- Closes one end of a table axis on a soldering robot, and carries the end of its cover, which has no other support.
- Datum: the unit's centre line (x) and the deck (z).
- Bed and cover end in one flat plane. The bed has M4 threads at x = ±44.5, z = 7.5; the cover has them at x = ±54, z = 25.
- The cover is 116 mm wide and its top lies at z = 30. The table passes over the end at z = 37.8.
- Load: a person leaning on the cover right beside the plate, 140 N downward.
- Spatter and flux must not get in at the end.
- Each machine has four, so 1,200 a year; front and rear should be alike.

This end of the cover hangs on the plate alone, so it is a structural link as well as a lid. A flat plate over the common end plane does both: two M4 screws go into the cover, two into the bed, and 140 N passes between them as 70 N a side.

I use 3 mm 5052 sheet, laser-cut. Its outline follows the cover, 116 mm wide with its top at z = 30. The lower edge stops 0.3 mm above the deck, so the plate cannot stand on the deck and lift the cover out of line.

The upper holes leave only 1.75 mm of metal to the side edge, so the holes are drilled rather than cut by laser. They are symmetrical about the centre line, and the same plate fits every end. It is tumbled to take off the burr, then anodised.

The model, in CadQuery:

```python
"""Y end plate, drawn lying flat: x runs from the unit's centre line, y is the height above the deck (the brief's z), and the face z = 0 lies against bed and cover."""

import cadquery as cq

T3 = 3.04
CLEAR = {3: 3.4, 4: 4.5, 5: 5.5, 6: 6.6, 8: 9}
BOTH = (-1, 1)
Y_W = 116
Y_H = 30
BED_PORT, COVER_PORT = (44.5, 7.5), (54, 25)


def pair(point):
    return [(s * point[0], point[1]) for s in BOTH]


plate = (
    cq.Workplane("XY")
    .center(0, (0.3 + Y_H) / 2)
    .rect(Y_W, Y_H - 0.3)
    .extrude(T3)
    .edges("|Z")
    .fillet(1.5)
    .faces(">Z")
    .workplane(origin=(0, 0, T3))
    .pushPoints(pair(BED_PORT) + pair(COVER_PORT))
    .hole(CLEAR[4])
)

result = plate
```
